One nut, undone by wet hands, keeps the swivelling hose pipe on a pool cleaner. Zero is the fixed rim where the nut stops, up positive.

Below zero is a 56.6 mm bore with one turn of trapezoidal ridge: 4 mm pitch, 15° flanks, 54 mm inside, its middle climbing from -8.6 to -4.8 mm. The rim has 36 V notches of 90°, 3.5 mm deep, out to a radius of 29.15 mm. The pipe's 53.4 mm flange has its top at -18.5 mm and must keep about 0.6 mm of float; above it the pipe is 42 mm up to +46.5 mm, then 41 mm, and needs guiding near +46 mm. Pulls reach 100 N. The turning pipe drags the nut with 0.11 N m, which must not undo it.

A deflector wheel pushes on from above and spins on the nut: springy slit hub, 54.6 mm bore, sitting from +2.5 to +19 mm. Sun, chlorine, 30,000 a year.

The nut seats on the rim with its own 60.4 mm collar, and its shank reaches 17.9 mm down. That leaves the flange 0.6 mm however hard the nut is tightened.

Its 56.2 mm thread has 2.5 turns. Two pawls are cut free in the shank, each 6 mm wide, 13 mm long and about 1.75 mm thick. Their teeth bend in by some 0.65 mm between notches, a strain near 1.2%. Each presses with about 8 N; on 45° flanks with friction the pair holds 2 × 8 × 1.5 × 29 mm, roughly 0.7 N m, six times the drag.

Above the collar a 54 mm seat carries the wheel. The 56.2 mm grip above it stands 0.8 mm over the hub's bore, so the hub snaps past and stays. Eight flutes give wet fingers a hold, and a 42.6 mm lip at the top guides the pipe.

Rigid PVC, stabilised for sun, is injection moulded with the thread in two slides.

The model, in CadQuery:

```python
"""Hand nut. Here z = 0 is the shank's lower end, 17.9 mm below the rim where the nut stops; up is positive."""

import math
import cadquery as cq

AT_SEAT = 185
LOCATOR_HEIGHT = 12
WASHER_THICK = 3
FLANGE_THICK = 3
END_FLOAT = 0.6
BAND_R = 21
NUT_RIM_R, NUT_SEAT_R, NUT_GRIP_R, NUT_TOP_R, NUT_FLUTES = 30.2, 27, 28.1, 23.5, 8
AT_NUT_RIM, AT_NUT_SEAT, AT_NUT_GRIP, AT_NUT_TOP = 221.5, 224, 241, 270
NUT_BORE_R, RUNNING = 24.5, 0.3
THREAD_R, THREAD_DEPTH, THREAD_PITCH, THREAD_FLANK, THREAD_PLAY = 28.3, 1.3, 4, 15, 0.2
THREAD_START, THREAD_TURNS = 1.4, 2.5  # on the nut
PAWL_WIDTH, PAWL_ROOT, PAWL_FACE, PAWL_SLIT, PAWL_TOOTH, PAWL_LIFT = 6, 3.5, 26.2, 1.2, 2, 0.7
AT_WASHER = AT_SEAT + LOCATOR_HEIGHT
AT_OUTER = AT_WASHER + WASHER_THICK
AT_NUT = AT_OUTER + FLANGE_THICK + END_FLOAT
NUT_SHANK = AT_NUT_RIM - AT_NUT


def turned(outline):
    """A solid of revolution about Z. Corners are (radius, height) or (radius, height, fillet)."""
    points = [c[:2] for c in outline]
    section = cq.Sketch().polygon(points + points[:1])
    for r, z, radius in (c for c in outline if len(c) > 2):
        section = section.reset().vertices(cq.selectors.NearestToPointSelector((r, z, 0))).fillet(radius)
    return cq.Workplane("XZ").placeSketch(section.reset()).revolve(360, (0, 0, 0), (0, 1, 0))


def thread_ridge(crest_r, root_r, z, start, end):
    """A right-hand ridge between two angles, at most a turn apart. At angle 0 its middle is at height z."""
    mean = THREAD_R - (THREAD_DEPTH + THREAD_PLAY) / 2
    slope = math.copysign(math.tan(math.radians(THREAD_FLANK)), crest_r - root_r)
    corners = [
        cq.Vector(r, 0, side * (THREAD_PITCH / 4 - THREAD_PLAY / 2 + (mean - r) * slope))
        for r, side in ((crest_r, -1), (root_r, -1), (root_r, 1), (crest_r, 1))
    ]
    path = cq.Wire.makeHelix(THREAD_PITCH, THREAD_PITCH * (end - start) / 360, mean)
    ridge = cq.Solid.sweep(cq.Wire.makePolygon(corners, close=True), [], path, makeSolid=True, isFrenet=True)
    return ridge.moved(cq.Location((0, 0, z + THREAD_PITCH * start / 360), (0, 0, start)))


def nut_bore(beyond=1.0):
    grip, top = AT_NUT_GRIP - AT_NUT, AT_NUT_TOP - AT_NUT
    lip = BAND_R + RUNNING
    return turned([(0, -beyond), (NUT_BORE_R, -beyond), (NUT_BORE_R - 0.4, grip), (NUT_BORE_R - 1.2, grip + 12),
                   (lip + 0.1, top - 4), (lip, top + beyond), (0, top + beyond)])


def pawl_slits():
    """The slits that free the two pawls."""
    length, height = 2 * (THREAD_R + 1), NUT_SHANK - PAWL_ROOT
    base = cq.Workplane("XY", origin=(0, 0, PAWL_ROOT))
    pawls = base.box(PAWL_WIDTH, length, height - PAWL_SLIT, centered=(True, True, False), combine=False)
    return base.box(PAWL_WIDTH + 2 * PAWL_SLIT, length, height, centered=(True, True, False), combine=False).cut(pawls)


def nut_blank():
    seat, grip, top = (at - AT_NUT for at in (AT_NUT_SEAT, AT_NUT_GRIP, AT_NUT_TOP))
    crest = THREAD_R - THREAD_PLAY
    root, tooth, tip = crest - THREAD_DEPTH, NUT_SHANK - PAWL_SLIT - PAWL_TOOTH, THREAD_R + PAWL_LIFT
    blank = turned([(0, 0), (root, 0, 0.2), (root, NUT_SHANK, 0.6), (NUT_RIM_R, NUT_SHANK, 0.3), (NUT_RIM_R, seat, 0.8),
                    (NUT_SEAT_R, seat), (NUT_SEAT_R, grip), (NUT_GRIP_R, grip), (NUT_GRIP_R - 0.5, grip + 13, 60),
                    (NUT_TOP_R + 0.5, top, 1.5), (0, top)])

    flute = cq.Solid.makeLoft([
        cq.Wire.makeCircle(12, cq.Vector(r + 12, 0, z), cq.Vector(0, 0, 1))
        for r, z in ((NUT_SEAT_R + 0.2, seat + 3), (NUT_SEAT_R - 0.6, grip), (NUT_TOP_R + 1.3, top - 13), (NUT_TOP_R - 1, top + 0.5))
    ])
    flutes = [flute.moved(cq.Location((0, 0, 0), (0, 0, 1), (k + 0.5) * 360 / NUT_FLUTES)) for k in range(NUT_FLUTES)]
    blank = blank.cut(cq.Workplane("XY").newObject(flutes))

    ridges = [thread_ridge(crest, root - 0.3, THREAD_START, 180 * k, 180 * k + 180) for k in range(round(2 * THREAD_TURNS))]
    blank = blank.union(cq.Workplane("XY").newObject(ridges))

    # the pawls' faces
    faces = (
        cq.Workplane("XY")
        .pushPoints([(0, PAWL_FACE + THREAD_DEPTH), (0, -PAWL_FACE - THREAD_DEPTH)])
        .box(PAWL_WIDTH + 2 * PAWL_SLIT, 2 * THREAD_DEPTH, NUT_SHANK, centered=(True, True, False))
    )
    blank = blank.cut(faces)

    # their teeth, with a lead-in below
    half = tip - PAWL_FACE + 0.1
    teeth = (
        cq.Workplane("XY", origin=(0, 0, tooth))
        .polyline([(half, PAWL_FACE), (0.1, tip), (-0.1, tip), (-half, PAWL_FACE)]).close()
        .polyline([(half, -PAWL_FACE), (0.1, -tip), (-0.1, -tip), (-half, -PAWL_FACE)]).close()
        .extrude(PAWL_TOOTH)
    )
    lead_in = turned([(0, tooth), (THREAD_R - 0.2, tooth), (THREAD_R + PAWL_TOOTH - 0.2, tooth + PAWL_TOOTH), (0, tooth + PAWL_TOOTH)])
    return blank.union(teeth.intersect(lead_in))


result = nut_blank().cut(nut_bore()).cut(pawl_slits())
```
